A wafer pod's removable door, 365 x 307 mm with 20 mm corners, needs a seal all round its inner side that can be changed by hand. Measured inward from the door's edge, and outward from the frame's ledge that the closed door rests on, the door has a rim 2.2 wide that touches the ledge at 0, and a groove from 5.6 to 11 that is open at 1.2 and ends at 4.2, while the ledge itself reaches only 5.5 in. The latched door may hang 0.28 off the ledge, the pod is purged at a few millibar and washed at 70 °C, no glue is allowed, and 20,000 a year are needed.

The groove lies wholly inside the ledge's edge, so a seal that stood straight up would miss the ledge. I therefore give the gasket a lip that leans outward and lands 3.2 to 3.8 from the door's edge, well onto the ledge.

The lip tapers from about 0.8 to 0.6 and stands 1.6 past the ledge when free. It bends by 1.6 with the door home and by 1.3 with the door hanging on its latches. A lip closes with less force than a solid cord, but pressure inside the pod tends to lift this one, so leakage during purging is to be tested.

The foot is 3.2 wide with a bead on its inner side, 6.0 in all for a 5.4 groove. That grip holds it without glue, and it still pulls out by hand.

I mould it in TPE as one closed ring, since a joint could leak, and part the tool away from the lip's edge.

The model, in FreeCAD:

```python
"""Gasket. A beaded foot, squeezed into the housing's groove, and a lip that leans outward"""

import FreeCAD as App
import Part
from FreeCAD import Vector

DOOR_W = 365
DOOR_H = 307
DOOR_R = 20
FLOOR = 4.2
BACK = 1.2
SEAL_IN, SEAL_FOOT, SEAL_BEAD_Z, LIP = (5.6, 11), 3.2, 2.7, 1.6  # gasket groove, from the door's edge; the free lip stands LIP past the rim
RUBBER_FIT = 0.6

a, b = SEAL_IN[0] - RUBBER_FIT / 2, SEAL_IN[1] + RUBBER_FIT / 2
mid = a + SEAL_FOOT

# centres of the door's corner arcs, at (+-x, +-y)
x, y = DOOR_W / 2 - DOOR_R, DOOR_H / 2 - DOOR_R

points = [(a, FLOOR), (a, BACK), (3.2, 0.3 - LIP), (3.2, -LIP), (3.8, -LIP), (a + 1.1, BACK), (mid, BACK), (b, SEAL_BEAD_Z), (mid, FLOOR)]
section = Part.Face(Part.makePolygon([Vector(-DOOR_W / 2 + u, -y, z) for u, z in points + points[:1]]))

# clockwise round the door from the lower left: a straight side, then its corner
down = Vector(0, 0, -1)
pieces = []
for side, centre in (
    (Vector(0, 2 * y, 0), Vector(-x, y, 0)),
    (Vector(2 * x, 0, 0), Vector(x, y, 0)),
    (Vector(0, -2 * y, 0), Vector(x, -y, 0)),
    (Vector(-2 * x, 0, 0), Vector(-x, -y, 0)),
):
    pieces.append(section.extrude(side))
    section = section.translated(side)
    pieces.append(section.revolve(centre, down, 90))
    section = section.rotated(centre, down, 90)

gasket = pieces[0].multiFuse(pieces[1:]).removeSplitter()

result = gasket
Part.show(result)
```
